A suction module has 59 cups, and any of them may be left open to the air. This part must limit what each open cup leaks. Two modules share a source of 50 l/min at -50 kPa, which must hold with every cup open.

It lies between two soft gaskets in a recess 38 x 53.2 mm with 1 mm corner radii. From the recess centre, the gaskets' 1.6 mm airways stand in seven rows 5.5 mm apart in X, with nine places 6 mm apart in Y. Rows are shifted -0.6 and +0.6 mm in turn, beginning with -0.6. Four places, (±11, -17.4) and (±11, 18.6), hold 3.3 mm sleeves instead. A 2.4 mm pin passes at (-8.25, 3).

Air comes through a strainer with 0.1 mm holes. The part gets taken out and washed. Yearly need: 2,000.

The leak budget is 25 l/min a module, or 0.42 l/min a cup. A hole of 0.2 mm passes about 0.0314 mm² x 0.2 l/s per mm² x 60 x 0.8 = 0.3 l/min. That makes 18 l/min for 59 cups and 35 for both modules. At 0.3 mm they would take 80 and drain the source. The strainer's holes are half as wide as the throat, so what passes them should pass here too.

I cut it by laser from stainless 304 shim 0.1 mm thick, which survives washing. Holes this small are easy to cut in so thin a sheet, and each foil can be tried on a flow meter.

The outline is 37.8 x 53.0 mm, 0.1 mm clear of the recess all round. Holes of 3.5 mm leave it free round the sleeves. The 2.8 mm hole for the off-centre pin lets it in one way only, so every throat meets its airway.

The model, in CadQuery:

```python
"""Throat foil."""

import cadquery as cq

ROWS, CUPS_IN_ROW = 7, 9
ROW_PITCH, CUP_PITCH, STAGGER = 5.5, 6, 1.2
SCREW_ROWS, SCREW_CUPS = (1, 5), (1, 7)  # these places take a screw in place of a cup
BACKING_L = 39.8
BACKING_W = 55
BACKING_R = 1.9
RECESS_RIM, RECESS_PLAY = 0.9, 0.1  # seat of screen, gaskets and foil
KEY_HOLE_D = 2.8
FOIL_T, THROAT_D = 0.1, 0.2  # 118 throats pass 35 l/min with every cup open
SHEET_HOLE_D = 3.5  # screen and foil lie free round the sleeves


def site(row, cup):
    """A place in the pattern, from the middle of the tile."""
    return (row - (ROWS - 1) / 2) * ROW_PITCH, (cup - (CUPS_IN_ROW - 1) / 2) * CUP_PITCH + (row % 2 - 0.5) * STAGGER


def cell(row, cup):
    """The middle between four places, of which (row, cup) is the first."""
    return (row + 1 - ROWS / 2) * ROW_PITCH, (cup + 1 - CUPS_IN_ROW / 2) * CUP_PITCH


SCREWS = [site(row, cup) for row in SCREW_ROWS for cup in SCREW_CUPS]
CUPS = [site(row, cup) for row in range(ROWS) for cup in range(CUPS_IN_ROW) if site(row, cup) not in SCREWS]
KEY = cell(1, 4)

inset = RECESS_RIM + RECESS_PLAY
thickness = FOIL_T
sleeve_hole_d = SHEET_HOLE_D
air_hole_d = THROAT_D

sheet = (
    cq.Workplane("XY")
    .box(BACKING_L - 2 * inset, BACKING_W - 2 * inset, thickness, centered=(True, True, False))
    .edges("|Z")
    .fillet(BACKING_R - inset)
    .faces(">Z")
    .workplane(origin=(0, 0, 0))
    .pushPoints(SCREWS)
    .hole(sleeve_hole_d)
    .pushPoints([KEY])
    .hole(KEY_HOLE_D)
    .pushPoints(CUPS)
    .hole(air_hole_d)
)

result = sheet
```
